Six cables leave a robot's trunk backward on their way to its left arm, and this lower half of a clamp must hold them so that the swinging loops, about 10 N in all, never pull on the plugs inside. From the trunk's midline, the cables lie in one level plane at 15, 26, 39, 52, 65 and 78 mm, with diameters of 4.5, 9, 9, 8, 9 and 8 mm; the back plate that they pass has M4 threads at 40 and 68 mm, 17 mm below that plane. An outer shell, whose surface lies 25 to 29 mm behind the plate, has a window 11.5 mm above and below the plane and 95.5 mm to the side, and an upper half 10 mm thick is screwed on from above at 6 and 89 mm, 15 mm behind the plate. Ten are needed a year.

The clamp has to hold soft cables without cutting them, and keep them off the shell's edge. The jaw is 30 mm deep, so it fills the window right through to the outside.

Each groove is half of a bore 0.4 mm smaller than its cable, so the two halves squeeze the jacket over a long grip. The last 5 mm at either end flare by 1.5 mm in radius, and a swinging cable bends over a bell mouth instead of a corner. The grip on each jacket is to be tested.

The jaw is 93 mm wide and 10 mm high, which leaves 1.5 mm to the window below. A 6 mm thick foot drops down the back plate to the two M4 screws, inside the shell.

Two heat-set M3 inserts take the upper half's screws, since bare nylon threads would wear when cables are changed. Their holes stop 2.5 mm above the underside. Sintering makes the flared grooves at no extra cost.

CAD program (build123d, mm):

```python
"""Cable clamp left, in the trunk's coordinates: x runs from the midline to the robot's left, y backward and z up.
The cables' plane is z = 142, and the back plate's rear face is y = 98."""

import functools
import math
from collections import namedtuple
from build123d import *

LEFT = Vector(1, 0, 0)
BACK = Vector(0, 1, 0)
FRONT = Vector(0, -1, 0)
DOWN = Vector(0, 0, -1)
Reducer = namedtuple("Reducer", "name ratio flange rim nose length spigot circle count screw output out_circle out_count out_screw pilot shaft grams pins pin", defaults=[0, 0])
SIZE_25 = Reducer("Size 25", 160, 104, 22, 84, 44, 50, 94, 8, 5, 64, 48, 8, 6, 24, 14, 1350)
PLATE = 10
CRADLE_Y = 32
CRADLE_T = 12
SPINE_Y = CRADLE_Y + CRADLE_T + SIZE_25.length
LOOM_Z = 142
LOOM = {"hand": (15, 4.5), "wrist": (26, 9), "forearm twist": (39, 9), "arm twist": (52, 8), "elbow": (65, 9), "shoulder roll": (78, 8)}  # x, diameter
CLAMP_X, CLAMP_DEEP, CLAMP_T, CLAMP_BITE, CLAMP_FLARE = (1, 94), 30, 10, 0.4, (1.5, 5)  # it reaches through the back shell, and its grooves end in bell mouths
CLAMP_Y = SPINE_Y + PLATE + CLAMP_DEEP / 2
PITCH = {2.5: 0.45, 3: 0.5, 4: 0.7, 5: 0.8, 6: 1, 8: 1.25, 10: 1.5}
CLEARANCE = {2.5: 2.9, 3: 3.4, 4: 4.5, 5: 5.5, 6: 6.6, 8: 9}
HEAD_D = {2.5: 4.5, 3: 5.5, 4: 7, 5: 8.5, 6: 10, 8: 13}
LEAD_IN, DRILL_POINT, REAM_STOCK, REAM_SHORT = 0.4, 118, 0.2, 0.5
Drilling = namedtuple("Drilling", "kind at along d depth through run", defaults=[None])  # kind: drill, tap, counterbore, countersink, bore or ream (H7), or slot with its run


def seat(at, along, x=None):
    return Plane(Vector(at), x_dir=x, z_dir=along)


def tap_drill(hole):
    """Diameter and full depth of the drill under a tap."""
    return {8: 6.8}.get(hole.d, round(hole.d - PITCH[hole.d], 2)), hole.depth + 2 * PITCH[hole.d]


def ream_drill(hole):
    """Diameter and full depth of the drill under a reamer."""
    return round(hole.d - REAM_STOCK, 1), hole.depth + REAM_SHORT


def rod(at, along, d, length):
    return Solid.make_cylinder(d / 2, length, seat(at, along))


def hole_shape(hole):
    r, deep = hole.d / 2, hole.depth
    profile = [(r, 0), (r, deep), (0, deep)]
    if hole.kind == "slot":
        middle = Solid.make_box(hole.run.length, hole.d, deep, seat(hole.at - hole.along.cross(hole.run).normalized() * r, hole.along, hole.run))
        return middle + [rod(end, hole.along, hole.d, deep) for end in (hole.at, hole.at + hole.run)]
    if hole.kind in ("tap", "ream") and not hole.through:
        core, drilled_to = tap_drill(hole) if hole.kind == "tap" else ream_drill(hole)
        profile = [(r, 0), (r, deep), (core / 2, deep), (core / 2, drilled_to), (0, drilled_to + core / 2 / math.tan(math.radians(DRILL_POINT / 2)))]
    elif hole.kind == "countersink":
        profile = [(r, 0), (0, r)]
    elif hole.kind == "bore" and hole.d > 6:
        profile = [(r + LEAD_IN, 0), (r, LEAD_IN), (r, deep), (0, deep)]
    plane = seat(hole.at, hole.along)
    return Solid.revolve(Face(Wire.make_polygon([plane.from_local_coords((x, 0, z)) for x, z in [(0, 0), *profile]])), 360, Axis(hole.at, hole.along))


class Bolts(namedtuple("Bolts", "size length heads along grip style", defaults=["Screw"])):
    """A set of screws: where their heads bear, the way they go in, and how much they clamp before their thread begins."""

    def on(self, plane):
        return self._replace(heads=[plane.from_local_coords(p) for p in self.heads], along=plane.from_local_coords(self.along) - plane.origin)

    def mirrored(self):
        flip = lambda v: Vector(-Vector(v).X, Vector(v).Y, Vector(v).Z)
        return self._replace(heads=[flip(p) for p in self.heads], along=flip(self.along))

    def name(self):
        return f"{self.style} M{self.size:g}x{self.length:g}"

    def at(self, depth):
        return [Vector(p) + self.along * depth for p in self.heads]

    def clear(self, sunk=0):
        """Clearance holes, counterbored so deep."""
        holes = [Drilling("drill", p, self.along, CLEARANCE[self.size], self.grip + sunk, True) for p in self.at(-sunk)]
        if self.style == "Countersunk screw":
            holes += [Drilling("countersink", p, self.along, 2.24 * self.size + 0.1, 0, False) for p in self.at(0)]
        return holes + [Drilling("counterbore", p, self.along, math.ceil(2 * HEAD_D[self.size] + 1) / 2, sunk, False) for p in self.at(-sunk) if sunk]

    def tapped(self, through=0):
        return [Drilling("tap", p, self.along, self.size, through or self.length - self.grip + 2 * PITCH[self.size], bool(through)) for p in self.at(self.grip)]

    def threads(self):
        return [{"male": False, "d": h.d, "pitch": PITCH[h.d], "from": list(h.at), "to": list(h.at + h.along * h.depth)} for h in self.tapped()]

    def bosses(self, length=120):
        """On a shell that the screws pass: from the face that it bears on, out to its wall."""
        return [rod(p, -self.along, HEAD_D[self.size] + 6, length) for p in self.at(self.grip)]

    def wells(self, length=130, wider=0):
        """The holes through such bosses."""
        return [rod(p, -self.along, HEAD_D[self.size] + 1.5, length) for p in self.at(0)] + [rod(p, self.along, CLEARANCE[self.size] + wider, self.grip + 2) for p in self.at(-1)]

    def posts(self, length=120):
        """On a shell that the screws go into."""
        return [rod(p, self.along, 2 * self.size + 3, length) for p in self.at(self.grip)]

    def insert_holes(self):
        return [rod(p, self.along, self.size + 1, max(self.length - self.grip, INSERTS[self.size]) + 2.5) for p in self.at(self.grip - 1)]


INSERTS = {3: 6, 4: 8}  # heat-set, by their lengths
CLAMP_FOOT_BOLTS = Bolts(4, 14, [(x, SPINE_Y + PLATE + 6, LOOM_Z - 17) for x in (40, 68)], FRONT, 6)
CLAMP_BOLTS = Bolts(3, 16, [(x, CLAMP_Y, LOOM_Z + CLAMP_T) for x in (CLAMP_X[0] + 5, CLAMP_X[1] - 5)], DOWN, CLAMP_T)


def block(x0, x1, y0, y1, z0, z1):
    return Solid.make_box(abs(x1 - x0), abs(y1 - y0), abs(z1 - z0), Plane((min(x0, x1), min(y0, y1), min(z0, z1))))


def turned(profile, plane=Plane.XY):
    """A body of revolution from (radius, height) corners."""
    return Solid.revolve(Face(Wire.make_polygon([plane.from_local_coords((r, 0, z)) for r, z in profile])), 360, Axis(plane.origin, plane.z_dir))


def clamp_jaw(y, high):
    """Half of the clamp that takes the pull of an arm's cables, with its middle at y."""
    end, (wider, long) = CLAMP_DEEP / 2, CLAMP_FLARE
    with BuildPart() as jaw:
        add(block(*CLAMP_X, y - end, y + end, LOOM_Z, LOOM_Z + high))
        for x, d in LOOM.values():
            r = (d - CLAMP_BITE) / 2
            add(turned([(0, -end), (r + wider, -end), (r, long - end), (r, end - long), (r + wider, end), (0, end)], seat((x, y, LOOM_Z), BACK, LEFT)), mode=Mode.SUBTRACT)
    return jaw.part


@functools.cache
def make_cable_clamp_left():
    inner, outer = CLAMP_FOOT_BOLTS.at(0)
    with BuildPart() as clamp:
        add(clamp_jaw(CLAMP_Y, -CLAMP_T))
        add(block(inner.X - 7, outer.X + 7, SPINE_Y + PLATE, inner.Y, LOOM_Z - CLAMP_T + 1, inner.Z - 7))
        add(CLAMP_BOLTS.insert_holes() + [hole_shape(hole) for hole in CLAMP_FOOT_BOLTS.clear()], mode=Mode.SUBTRACT)
    return clamp.part


result = make_cable_clamp_left()
```
